- Job: a cross-member on top of a field rover's welded steel frame. It holds down the edges of the plastic decks and steadies the rim of the plastic body.
- Datum: middle of the top face; x across the rover, y along it.
- Below: two 25 mm square steel posts, welded on, centred at x = ±173.5, y = 0.
- Above: M5 deck screws at x = ±273, y = 0. On one of the rover's two bearers, also M5 screws of a cable hood at x = -100, -15 and 70, y = 0.
- At each end a steel tab, 16 wide and 4 thick, is welded to the underside near x = ±274, centred at y = 16.
- Load: up to 40 N down at each end on rough ground.
- Outdoors, under the decks; damp.
- 60 a year.

The posts and tabs are welded on, so the bearer is mild steel too. It is laser-cut from 5 mm plate, tapped, and coated with the finished frame, its threads masked.

The bar is 562 mm long and 16 mm wide. Each end overhangs its post by 273 - 186 = 87 mm to the deck screw. With 40 N there, a 16 × 5 mm section sees 40 × 87 / 66.7 = 52 MPa, which is low for S235.

Five millimetres also gives an M5 screw six turns of thread, so no weld nuts are needed. The five holes lie on the bar's centre line.

The tabs sit 16 mm to one side, clear of the deck screws. A finger at each end reaches 16 mm past the bar's edge to cover them. This costs nothing extra on the laser and saves widening the whole bar.

The part in CadQuery (millimetres):

```python
"""Long bearer. Here z = 0 is the underside; the brief's datum, the middle of the top face, lies at z = 5."""

import cadquery as cq

BEARER_T = 5
LONG_SCREW_X = 273
BEARER_W = 16
RIM_TAB_W = 16
HOOD_SCREW_X = (-100, -15, 70)

LONG_BEARER_HOLES = [(x, 0) for x in (-LONG_SCREW_X, *HOOD_SCREW_X, LONG_SCREW_X)]


def bearer_blank(x, finger):
    """A bar with a finger at each end, under which a rim tab is welded."""
    side = BEARER_W / 2
    half = [(x + side, -side), (x + side, finger), (x - side, finger), (x - side, side)]
    return (
        cq.Workplane("XY")
        .polyline(half + [(-u, v) for u, v in half[::-1]])
        .close()
        .extrude(BEARER_T)
        .edges("|Z")
        .fillet(2)
    )


result = (
    bearer_blank(LONG_SCREW_X, BEARER_W / 2 + RIM_TAB_W)
    .faces(">Z")
    .workplane(origin=(0, 0, BEARER_T))
    .pushPoints(LONG_BEARER_HOLES)
    .hole(5)
)
```
